A drone's steadied camera needs a light housing in two halves, and this is the right one, 100 a year. From the camera's centre, with x to the right as seen from the front, y aft and z up, the halves meet at x = 0, and the left one has holes for 2.2 mm tapping screws, 9.5 mm long, at y = 8, z = ±17. Between them sits a 45 g module, 22 x 26 x 22 mm, with a 32 mm lens barrel that looks forwards and ends 29 mm ahead; it gives off 2 W. The housing tilts within a bracket 36 mm from the centre, in rain and ash.

A half ball of 58 mm clears the bracket by 7 mm at every tilt and keeps the mass close to the axes. The inside is less simple: a pocket, ribs and screw posts. Printing in PA12 powder makes these at no extra cost and needs no mould, which 100 pieces a year would hardly repay.

The wall is 2 mm. Two ribs, also 2 mm thick, stand at y = ±8 and are cut out to the module's shape with 0.3 mm to spare, so they hold it above, below and at the side. Fore and aft, only a bond holds it. A 32.6 mm opening lets the lens barrel through.

The ribs' grip alone can't be relied on. A powder print strays by some 0.3 mm, so with pocket and opening at the module's own 22 and 32 mm the halves may not close, or the module may slide out forwards when the camera looks down. The pocket is therefore 22.6 mm wide and high and the opening 32.6 mm, and the left half's designer is asked for the same. The module is bonded with neutral-cure silicone, to the left half's ribs only, so that this half still comes off once the seal round the barrel is cut. That seal is the same silicone: it must fill the 0.3 mm gap round the barrel, or rain and ash get in there.

Two 7 mm posts run from the wall to the joint. Each has a 4.8 mm well for the screw's head, which stops 3 mm short of the joint. That leaves 6.5 mm of thread for the other half. Part of a 5 mm vent slot at the top lets the module's heat out, and it is a way in for spray.

CAD program (FreeCAD, mm):

```python
"""Camera right shell."""

import FreeCAD as App
import Part
from FreeCAD import Vector

CAMERA_D = 58
CAMERA_WALL = 2
LENS_D = 32
CAMERA_MODULE, CAMERA_SCREWS = (22, 26, 22), [(8, 17), (8, -17)]
MODULE_GAP = 0.3  # round module and barrel, as a powder print strays by as much; silicone bonds the one and seals the other

X, Z = Vector(1, 0, 0), Vector(0, 0, 1)


def ball(radius):
    """A sphere with its poles on the y axis and its seam at x < 0."""
    return Part.makeSphere(radius).rotated(Vector(), X, 90).rotated(Vector(), Z, 180)


def centred_box(length, width, height, centre=Vector()):
    return Part.makeBox(length, width, height, centre - Vector(length / 2, width / 2, height / 2))


def drilled(shape, origin, out, d, depth):
    """A hole from a point of a face whose outward direction is out."""
    return shape.cut(Part.makeCylinder(d / 2, depth, origin - out * depth, out))


r = CAMERA_D / 2

# the room inside, less two ribs round the module and the screw bosses
room = ball(r - CAMERA_WALL)
for y in (-8, 8):
    room = room.cut(centred_box(CAMERA_D, 2, CAMERA_D, Vector(0, y, 0)))
for y, z in CAMERA_SCREWS:
    room = room.cut(Part.makeCylinder(3.5, CAMERA_D, Vector(-r, y, z), X))

half = ball(r).cut(room)
half = half.cut(centred_box(CAMERA_MODULE[0] + 2 * MODULE_GAP, CAMERA_MODULE[1], CAMERA_MODULE[2] + 2 * MODULE_GAP))
half = drilled(half, Vector(0, -r, 0), Vector(0, -1, 0), LENS_D + 2 * MODULE_GAP, r - CAMERA_MODULE[1] / 2)

vent = centred_box(20, 5, 12, Vector(-3, 0, r))
half = half.cut(vent.rotated(Vector(), X, 118 - 90))

# keep the right side
half = half.common(Part.makeBox(CAMERA_D, 2 * CAMERA_D, 2 * CAMERA_D, Vector(0, -CAMERA_D, -CAMERA_D)))

for y, z in CAMERA_SCREWS:
    half = drilled(half, Vector(r, y, z), X, 2.5, r)
    half = drilled(half, Vector(r, y, z), X, 4.8, r - 3)

result = half.removeSplitter()
Part.show(result)
```
